Six wires leave a motor's terminal box through a channel 9.4 mm wide and 3.05 mm high, formed by a flat metal pad below and a screwed-on cover above, and the passage must be sealed to IP55 and hold the wires when someone tugs at the lead. From the pad's face and the channel's middle, four 1.3 mm wires lie 1.8 mm up at -3.6, -2.0, -0.4 and 1.5 mm, and two 0.5 mm wires 2.3 mm up at 3.0 and 3.9 mm. Up to 0.65 mm above the pad, the channel's sides are the ends of the cover's foam gasket. The cover has a groove 1.0 mm long, 10.8 mm wide and from 0.65 to 2.05 mm above the pad, which lies from 1.4 to 2.4 mm in from the cover's outer edge; the channel runs on for 2.8 mm further in. The pad can reach 98 °C, and 10,000 are needed a year.

One soft block can seal both the channel and the wires if the cover squeezes it. I make it 3.45 mm high for a channel of 3.05 mm, so closing the cover presses it by 0.4 mm, or 12%. Across it has 0.1 mm over size. The holes have the wires' own diameters, and the same squeeze closes them; 0.3 mm of rubber remains between the closest large wires.

The block is 3.4 mm long. The cover squeezes the inner 2.3 mm of it round the wires, and the last 1.1 mm stands out behind the cover. Two ears at the inner end make it 10.6 mm wide over the first 0.8 mm. They sit in the cover's groove and can't follow a pull into the narrower channel.

That holds the block, but not the wires, which can slide in their holes. At about 0.5 MPa of squeeze and a friction of 0.3, a large wire slips at 1.4 N and all six together at 7 N, so with the block alone a tug at the lead would reach the soldered joints. A bead of stiff epoxy paste, good for 120 °C, therefore fixes the wires to the pad inside the block: 3 mm long, 9 mm wide, at most 2.9 mm high and 0.5 mm clear of the block. Its inner 0.6 mm lies beyond the channel, where the box is higher. I ask for wires whose ETFE is etched there so that it bonds; at 2 MPa the bead then holds each large wire to 24 N and each thin one to 9 N. A tug of 50 N at the whole lead, 1.8 mm above the pad, also tries to tip the bead. That pulls at the edge of its foot with about 8 MPa, where such epoxy holds some 15 MPa on clean metal, so the need is met. It buries the head of the earth screw on the pad, so the earth joint is tested first. It also covers most of the mouth of the hole in the pad through which the two thin wires come up from the motor's brake. Epoxy that ran down there could jam the brake, so the hole is first plugged round the wires with silicone sealant, flush with the pad, and the sealant left to set. The pad is then scraped bright round the hole and wiped with solvent, since epoxy doesn't stick to a smear of silicone, and solvent alone doesn't remove one that has set.

Nitrile is soft and cheap, with little margin at 98 °C. It is pressed in a mould that parts at the face with the ears, with pins for the holes. The wires have to be threaded before their plug is fitted, since the holes are closed all round.

The model, in CadQuery, is of the moulded block alone, since the epoxy and the silicone are laid on in fitting:

```python
"""Lead grommet. Drawn free: the cover squeezes it on to the pad and round the wires. Z runs along the motor's axis, outward from the block's inner end.

X runs across from the channel's middle, and Y up from the motor's axis: the pad's face is at Y = 13.6, and the free block reaches 0.2 below it.
In fitting, a bead of epoxy from Z = -3.5 to -0.5 fixes the wires to the pad.
"""

import cadquery as cq

tab_row = 15.4
pad_top = 13.6
earth_u = 1.5
box_gasket_gap = 0.65
grommet_w = 9.4
grommet_h = 3.05
grommet_len = 3.4
grommet_squeeze = 0.4
grommet_ears = (0.8, 10.6, 1.2)  # length, width and height; they keep the block in the cover's groove
power_d, signal_d = 1.3, 0.5  # AWG 20 and AWG 30, ETFE
lead_wires = {"U": (power_d, -3.6, tab_row), "V": (power_d, -2, tab_row), "W": (power_d, -0.4, tab_row), "E": (power_d, earth_u, tab_row),
              "B1": (signal_d, 3, 15.9), "B2": (signal_d, 3.9, 15.9)}  # diameter, and place in the grommet

ear_len, ear_w, ear_h = grommet_ears
grommet = (
    cq.Workplane("XY", origin=(0, pad_top + grommet_h / 2, 0))
    .rect(grommet_w + 0.1, grommet_h + grommet_squeeze)
    .extrude(grommet_len)
    .edges("|Z")
    .fillet(0.2)
)
ears = (
    cq.Workplane("XY", origin=(0, pad_top + box_gasket_gap + 0.2, 0))
    .box(ear_w, ear_h, ear_len, centered=(True, False, False))
)
grommet = grommet.union(ears)
for d, u, v in lead_wires.values():
    grommet = grommet.cut(cq.Workplane("XY").center(u, v).circle(d / 2).extrude(grommet_len))

result = grommet
```
